- Four posts hold a film cassette tray in front of an image intensifier.
- Datum: the intensifier's rim face and its axis. Posts stand at (±100, ±118) mm.
- The rim has M8 threads, 16 mm deep.
- The tray's underside is 100 mm from the rim. It's 4 mm thick, with countersunk holes for M5 x 16 screws.
- Load: tray, grid and cassette weigh about 10 kg and may hang in any direction as the gantry turns. With a push from a person, allow 300 N sideways on the four posts.
- The posts are in view and get wiped with disinfectant.
- Make 160 a year.

Sideways load governs: 75 N on each post, 100 mm from the rim, makes 7.5 N m. A plain M8 stud with a 6 mm neck would see 354 MPa in bending, more than aluminium 6061-T6 bears.

So the post is 22 mm in diameter and its shoulder seats on the rim. The stud then only pulls, as long as it's tight enough to keep the whole shoulder down. The seat is a ring of 22 mm outside and 8 mm inside, with 330 mm² and a section modulus of 1027 mm³, so that takes 7500 x 330 / 1027 = 2.4 kN.

Tighten each post to 8 N m, with a strap wrench as it's round, and with medium thread locker on the stud. The wide shoulder takes more of that than a screw's head would: it rubs at a mean radius of 8 mm, and the thread at about 4.15 mm. With a friction of 0.15 the pull is about 8 / (0.0002 + 0.15 x 0.01215) = 4.0 kN, or 140 MPa in the neck, and at 0.2 it's still 3.0 kN. With the twist of tightening the neck sees about 190 MPa, or 245 MPa if the friction is only 0.1, and 6061-T6 yields at 276 MPa. A loose post would rock and bend its stud.

I turn it from bar in one piece, with a 12 mm M8 stud below and an M5 thread above. The stud stays clear of the bottom of the 16 mm hole. The M5 thread is 16 mm deep for the 12 mm of screw that passes the tray. A short relief under the shoulder lets it seat flat. Anodising suits the wiping.

The model, in CadQuery:

```python
"""Cassette post, drawn on its own axis; z counts from the rim's face toward the tray."""

import cadquery as cq

PITCH = {3: 0.5, 4: 0.7, 5: 0.8, 6: 1, 8: 1.25, 10: 1.5, 12: 1.75, 16: 2, 20: 2.5}  # ISO 261 coarse
II_Z = (385, 610)
CASSETTE_Z = 710


def turned(profile):
    """A revolve about Z from (diameter, z) corners."""
    return (
        cq.Workplane("XZ")
        .polyline([(diameter / 2, z) for diameter, z in profile])
        .close()
        .revolve(360, (0, 0, 0), (0, 1, 0))
    )


def stud_post(diameter, height, stud, screw):
    """A spacer with a threaded stud below and a tapped hole above."""
    length, neck = 1.5 * stud, stud - 1.6 * PITCH[stud]
    body = turned([
        (0, -length),
        (stud - 1.5, -length),
        (stud, 0.75 - length),
        (stud, -2),
        (neck, -2),
        (neck, 0),
        (diameter, 0),
        (diameter, height - 0.5),
        (diameter - 1, height),
        (0, height),
    ])
    return body.faces(">Z").workplane(origin=(0, 0, height)).hole(screw, 16)


post = stud_post(22, CASSETTE_Z - II_Z[1], 8, 5)

result = post
```
